- Gives a robotic mower its grip on wet grass, on slopes up to 50% and in both directions. The mower steers by skidding.
- Wheel: a glass-filled polypropylene rim, 27 mm wide, 66 mm in radius at its inner edge and 65.7 mm at the outer.
- The wheel's axis runs 75 mm above the ground.
- Nearest fixed part: the wheel arch, 78 mm from the axis.
- Drive force up to 53 N; load up to 110 N.
- It must not creep round the rim or come off sideways.
- Outdoors all season. 16,000 a year.

A separate tyre could creep under 53 N or peel off in a skid turn. I mould this one straight onto the rim, in a TPE that bonds to polypropylene.

The band is 4 mm thick, to a radius of 70 mm. Lugs rise another 5 mm to the 75 mm that the axis height asks for, which leaves 3 mm to the arch. There are two rows of 22 lugs, staggered by half a pitch, so a lug meets the ground every 360/44 = 8.2°, or 10.7 mm of travel. Each lug tapers from 7.3 mm at its root to 4.5 mm at the tip. The taper is the same on both flanks, so the mower grips alike forwards and backwards.

The mould parts in the middle, between the rows. Each row has 1° of draft towards its own side, and the band falls by 0.3 mm to each edge.

The part in build123d (millimetres):

```python
"""Tyre. Two staggered rows of lugs, moulded onto the rim.
Z is the wheel's axis and points outward; z = 0 is the mower's middle plane, so the rim's inner edge is at z = 130.5."""

import math
from build123d import *

WHEEL_D = 150
WHEEL_IN = 130.5
WHEEL_W = 27
RIM_R = 66
TYRE_R = 70
TREAD_LUGS = 22


def tan(degrees):
    return math.tan(math.radians(degrees))


def prism(outline, z0, z1, draft=0.0):
    """An outline set at z0 and drawn up or down to z1, narrowing by its draft."""
    face, way = outline.faces()[0], (0, 0, abs(z1 - z0))
    face = face if face.normal_at().Z > 0 else -face
    solid = Solid.extrude_taper(face, way, draft) if draft else Solid.extrude(face, way)
    return (solid if z1 > z0 else solid.mirror(Plane.XY)).moved(Location((0, 0, z0)))


def turned(points):
    """A solid of revolution about Z from its half section (radius, z)."""
    with BuildPart() as part:
        with BuildSketch(Plane.XZ):
            Polygon(*points, align=None)
        revolve(axis=Axis.Z)
    return part.solid()


WHEEL_OUT = WHEEL_IN + WHEEL_W


def wheel_radius(z):
    """The drafted outside of the rim."""
    return RIM_R - (z - WHEEL_IN) * tan(0.6)


middle, step = WHEEL_IN + WHEEL_W / 2, 360 / TREAD_LUGS
with BuildSketch() as lug:
    Polygon((TYRE_R - 2, -4.2), (WHEEL_D / 2 + 1, -2), (WHEEL_D / 2 + 1, 2), (TYRE_R - 2, 4.2), align=None)
    Circle(WHEEL_D / 2, mode=Mode.INTERSECT)
with BuildPart() as tyre:
    add(turned([(RIM_R, WHEEL_IN), (TYRE_R - 0.3, WHEEL_IN), (TYRE_R, middle), (TYRE_R - 0.3, WHEEL_OUT), (wheel_radius(WHEEL_OUT), WHEEL_OUT)]))
    rows = [(prism(lug.sketch, middle, end, 1), shift) for end, shift in ((WHEEL_OUT, 0), (WHEEL_IN, step / 2))]
    add([Rot(0, 0, step * k + shift - 90) * solid for solid, shift in rows for k in range(TREAD_LUGS)])

result = tyre.part
```
